A 2.6 kg benchtop centrifuge stands on four rubber suction feet. This part ties one foot to the steel base plate, and the foot's rubber is moulded round its lower end.

Heights count from the plate's underside, on the foot's axis.

- **Plate:** 1.5 mm thick, with a 4.5 mm hole.
- **Nut:** M4 flange nut, 4.6 mm high, tightened on the plate's upper face. The joint must stay tight under vibration at 67 Hz, and the part must not turn in the rubber.
- **Rubber:** touches the plate's underside over a 25 mm circle. The suction hollow below rises to 8.5 mm under the plate at its centre. Leave at least 2.5 mm of rubber over whatever is buried.
- **Pull:** 66 N when the machine is lifted off a stuck foot (full vacuum under a 29 mm cup: 0.1 MPa × 660 mm²).
- **Surroundings:** damp benches, wiped with 70% ethanol.
- **Quantity:** 40,000 a year.

The nut must clamp metal, because rubber in the joint would creep and let it loosen. So an 8 mm neck runs up through the rubber and bears on the plate round its 4.5 mm hole.

The neck is 3.5 mm long, which puts that much rubber above the head. The head is 2 mm thick and leaves 3 mm of rubber over the hollow. It measures 14 mm across its flats, so the rubber pulls on about 119 mm² round the neck: 66 N / 119 mm² = 0.55 MPa. Its hexagon also keys it against turning.

The M4 shank is 8 mm long. Plate and nut take 6.1 mm, so the chamfered end passes right through.

At 40,000 a year I cold-head it from C10C, a soft steel that spreads into the wide head. Turning would waste most of a 14 mm hexagon bar. The thread is rolled, and zinc protects the steel from damp.

The part in build123d (millimetres):

```python
"""Foot bolt, drawn upside down: z counts downward from the plate's underside."""

from build123d import *

ANCHOR_FLATS, ANCHOR_T, ANCHOR_NECK, ANCHOR_DEEP, FOOT_STUD = 14, 2, 8, 3.5, 8  # the bolt's head lies buried in the rubber
ON = (Align.CENTER, Align.CENTER, Align.MIN)
UNDER = (Align.CENTER, Align.CENTER, Align.MAX)

with BuildPart() as bolt:
    Cylinder(2, FOOT_STUD, align=UNDER)  # M4
    chamfer(bolt.edges().sort_by(Axis.Z)[0], 0.5)
    Cylinder(ANCHOR_NECK / 2, ANCHOR_DEEP, align=ON)
    with BuildSketch(Plane.XY.offset(ANCHOR_DEEP)):
        RegularPolygon(ANCHOR_FLATS / 2, 6, major_radius=False)
    extrude(amount=ANCHOR_T)

result = bolt.part
```
